A protection unit has eleven keys between its circuit board and its front shell. Positions are (right, up) in mm from the middle key of the main row, seen from the front.

- Keys at (-28,0), (-14,0), (0,0), (14,0), (28,0), (0,-10.5), (-28,17.5), (14,17.5), (28,17.5), (28,69.5), (28,90.5). Each bridges a pair of pads on the board.
- The shell's inside is 7.5 mm ahead of the board, its outside 9.5; its key holes are 4.6 mm wide. Keys stay proud when pressed.
- A lid 2.5 mm ahead of the shell covers the six lowest keys.
- Shell ribs end 1 mm from the board at heights 8.5, 58.5 and 80.
- Bosses of 6.5 mm stand at (-25,-10.5), (29,-10.5), (32.5,37.5); lamps at (-14,17.5), (0,17.5); test sockets at (13,-11), (17,-11).
- The board runs from -34.5 to 36.5 across and from -20.5 to 129.5 up. Other lamps fill it left of the upper keys; the display and three more lamps lie above height 101.
- 20,000 units a year.

Eleven separate switches would need eleven caps and many solder joints. One silicone mat does the job of caps, springs and contacts, with a carbon pill moulded under each key.

The mat is 1 mm thick, exactly what the shell's ribs leave, so they keep it down without a fastener. They don't squeeze it; the bosses in its holes keep it from sliding. It is L-shaped: a wide field for the lower keys and a strip 12 mm wide up the right side, which leaves the display and lamps uncovered. Holes of 7 mm clear bosses, lamps and sockets.

Each key is a 4.3 mm stem on a conical skirt, which buckles under the finger and springs back. The skirt is 0.3 mm thick on a slope of 2 mm; at twice that thickness it would be eight times as stiff in bending, too stout to buckle. The board shuts the hollow under each key, and a press has to drive out some two fifths of its air: with no way out, the key would push against it, or stick down once it has leaked away. So grooves 1.5 mm wide and 0.3 mm deep in the mat's underside join the hollows to its edges: one along each of the rows at heights 0 and 17.5, one down from the lowest key and one up the strip. The pill hangs 1 mm above the board, which sets the travel. The stem rises 11.5 mm from the board, so it stands 2 mm proud of the shell, still 1 mm when pressed, and clears the lid by 0.5 mm. In its 4.6 mm hole it moves freely.

CAD program (CadQuery, mm):

```python
"""Keypad. A silicone mat on the display board; each key closes a pair of pads with its carbon pill.

x runs to the right, z up and -y to the front. The main row's middle key is at x = -96.5, z = 66.5; the board's face is at y = 20.
"""

import cadquery as cq


def row(count, pitch, middle=0):
    return [middle + (k - (count - 1) / 2) * pitch for k in range(count)]


DRAFT = 0.5
UNIT_X = (-135, -56)
UNIT_Z = (42, 286)
UNIT_FACE = 10.5
UNIT_BOX_TOP = 200
DISPLAY_BOARD_Y = 20
BOARD_SCREWS = [(x, z) for x in (-127, -64) for z in (104, 192)]
LAMPS = [(-68.5, z) for z in row(3, 8, 177)] + [(x, 157) for x in row(6, 9, -102.5)] + [(x, 136) for x in row(5, 11, -103)] + [(-110.5, 84), (-96.5, 84)]
KEY_X, KEY_PITCH, KEY_PROUD, KEY_TRAVEL = -96.5, 14, 2, 1
KEYS = [(KEY_X + column * KEY_PITCH, z) for column, z in ((2, 157), (2, 136), (-2, 84), (1, 84), (2, 84), (0, 56))] + [(x, 66.5) for x in row(5, KEY_PITCH, KEY_X)]
TEST_SOCKETS, SEAL_SCREWS = [(-83.5, 55.5), (-79.5, 55.5)], [(-121.5, 56), (-67.5, 56)]
KEYPAD_Z = (49, 91, 163)


def facing(y):
    return cq.Workplane("XZ", origin=(0, y, 0))


def sheet(y, span, depth, r):
    """A rounded rectangle (from, to, from, to), extruded."""
    u0, u1, v0, v1 = span
    return (
        facing(y)
        .center((u0 + u1) / 2, (v0 + v1) / 2)
        .rect(u1 - u0, v1 - v0)
        .extrude(depth)
        .edges("|Y")
        .fillet(r)
    )


def discs(y, d, centres):
    return facing(y).pushPoints(centres).circle(d / 2)


def grown(span, by):
    return (span[0] - by, span[1] + by, span[2] - by, span[3] + by)


BOX_FACE = (*UNIT_X, UNIT_Z[0], UNIT_BOX_TOP)
BOARD = grown(BOX_FACE, -4)

right = KEYS[0][0]
mat = (
    sheet(DISPLAY_BOARD_Y, (BOARD[0] + 1, BOARD[1] - 1, *KEYPAD_Z[:2]), 1, 2)
    .union(sheet(DISPLAY_BOARD_Y, (right - 6, right + 6, *KEYPAD_Z[::2]), 1, 2))
    .union(discs(DISPLAY_BOARD_Y - 1, 8, KEYS).extrude(1.5, taper=40))
    .union(discs(DISPLAY_BOARD_Y, 4.3, KEYS).extrude(DISPLAY_BOARD_Y - UNIT_FACE + KEY_PROUD, taper=DRAFT))
    .cut(discs(DISPLAY_BOARD_Y, 8.9, KEYS).extrude(2.2, taper=40))  # leaves a skirt of 0.3
    .union(discs(DISPLAY_BOARD_Y - KEY_TRAVEL, 3.5, KEYS).extrude(1.4))
)
for centre in (*SEAL_SCREWS, *BOARD_SCREWS, *LAMPS[-2:], *TEST_SOCKETS):
    mat = mat.cut(discs(DISPLAY_BOARD_Y, 7, [centre]).extrude(1))

# grooves let the air out from under the keys: along two rows, down from the lowest key and up the strip
for line in (
    *[(BOARD[0] + 1, BOARD[1] - 1, z, z) for z in (66.5, 84)],
    (KEY_X, KEY_X, KEYPAD_Z[0], 56),
    (right, right, 136, KEYPAD_Z[2]),
):
    mat = mat.cut(sheet(DISPLAY_BOARD_Y, grown(line, 0.75), 0.3, 0.5))

result = mat
```
